The arms of a jack keep in step through gear teeth cut in their 2 mm sheet walls, which are too thin for the load. This part backs them up to a total width of 5 mm. It lies flat inside the wall, around a 10 mm pivot pin, and repeats the wall's three teeth: 45° apart, 17 mm pitch radius, 20 mm tip radius, meshing with a like set 34 mm away. Behind the pin the wall starts to bend 10.5 mm or more from the axis. Each wall's teeth see about 1.8 kN, of which this part takes 1.1 kN and must hand it to the wall. It must go into left and right walls, eight in a jack, so 160,000 pieces are needed a year.

Two millimetres of wall plus 3 mm of plate make the 5 mm, so I blank this from 3 mm S355 in a progressive die. At 160,000 a year one shape for every wall is worth having. The outline is symmetrical about its middle tooth, and turning the plate over suits it to the opposite wall.

It is projection welded. Three buttons, 4 mm across and 0.8 mm high, are pressed toward the wall, roughly one behind each tooth, where the load comes in. They melt down in a single weld stroke, and only their dimples stay on the free face.

The pivot hole is 10.4 mm. Behind the pin the round is cut back to 10 mm, so the plate lies flat and does not ride up on the wall's bend. Tooth roots have 1.5 mm fillets. The weld strength remains to be tested.

The model, in CadQuery:

```python
"""Sector plate. Its +z face lies on the arm's wall. Three projections are pressed out toward it; they melt down in the weld, and their dimples stay."""

import cadquery as cq
from math import acos, cos, hypot, pi, radians, sin, tan

PIN_X = 17  # pins from the middle: the pitch radius of the gear sectors
HOLE_PLAY = 0.4  # leaves 0.2 when both pieces are coated
CORNER_R = 1
TEETH, SECTOR_TEETH, PRESSURE_ANGLE, BACKLASH = 8, 3, 30, 0.5  # each tooth is thinned to run free when the load takes up the pins' play
TOOTH_STEP, TIP_R, FLANK_R, ROOT_R, ROOT_FILLET = 360 / TEETH, 20, 14.8, 12.8, 1.5
SECTOR_T, SECTOR_HUB_R = 3, 10
PROJECTION_D, PROJECTION_H = 4, 0.8  # weld projections: a round button behind each tooth of the plate
PROJECTIONS = ((9.5, -50), (10.7, 0), (9.5, 50))  # radius, and angle from the middle tooth
PIN_D = 10


def tooth():
    """One tooth along +x; each flank is the arc through three points of the involute, on a straight foot that clears the mate's tip."""
    base_r = PIN_X * cos(radians(PRESSURE_ANGLE))
    involute = lambda r: tan(acos(base_r / r)) - acos(base_r / r)
    half = lambda r: pi / 2 / TEETH - BACKLASH / 2 / PIN_X + involute(PIN_X) - involute(r)
    flank = [cq.Vector(r * cos(half(r)), r * sin(half(r)), 0) for r in (FLANK_R, PIN_X, TIP_R)]
    foot = flank[0] - cq.Edge.makeThreePointArc(*flank).tangentAt(0) * 5
    start, middle, tip = [(p.x, p.y) for p in flank]
    return (
        cq.Workplane("XY")
        .moveTo(foot.x, foot.y)
        .lineTo(*start)
        .threePointArc(middle, tip)
        .lineTo(tip[0], -tip[1])
        .threePointArc((middle[0], -middle[1]), (start[0], -start[1]))
        .lineTo(foot.x, -foot.y)
        .close()
        .extrude(SECTOR_T / 2, both=True)
        .faces(">X")
        .edges("|Z")
        .fillet(CORNER_R)
        .translate((TIP_R - tip[0], 0, 0))
    )


def sector():
    """The root circle with its teeth, the first along +x."""
    body = cq.Workplane("XY").circle(ROOT_R).extrude(SECTOR_T / 2, both=True)
    for i in range(SECTOR_TEETH):
        body = body.union(tooth().rotate((0, 0, 0), (0, 0, 1), i * TOOTH_STEP))
    # The sharp inside corners lie on the root circle.
    return (
        body.edges("|Z")
        .filter(lambda e: abs(hypot(e.Center().x, e.Center().y) - ROOT_R) < 0.01)
        .fillet(ROOT_FILLET)
    )


def sector_plate():
    """The sector, cut back behind the pin to clear the arm's bend."""
    back_r = ROOT_R + 1
    shift = back_r - SECTOR_HUB_R
    angle = radians(TOOTH_STEP)
    back = (
        cq.Workplane("XY")
        .center(shift * cos(angle), shift * sin(angle))
        .circle(back_r)
        .extrude(SECTOR_T, both=True)
    )
    crescent = cq.Workplane("XY").circle(ROOT_R).extrude(SECTOR_T / 2, both=True).cut(back)
    return sector().cut(crescent)


def projections(z):
    """The round buttons, standing on the height z."""
    places = [
        (r * cos(radians(TOOTH_STEP + angle)), r * sin(radians(TOOTH_STEP + angle)))
        for r, angle in PROJECTIONS
    ]
    return (
        cq.Workplane("XY", origin=(0, 0, z))
        .pushPoints(places)
        .circle(PROJECTION_D / 2)
        .extrude(PROJECTION_H)
    )


welded = True

pin_hole = cq.Workplane("XY").circle((PIN_D + HOLE_PLAY) / 2).extrude(SECTOR_T, both=True)
plate = sector_plate().cut(pin_hole).cut(projections(-SECTOR_T / 2))
if not welded:
    plate = plate.union(projections(SECTOR_T / 2))

result = plate
```
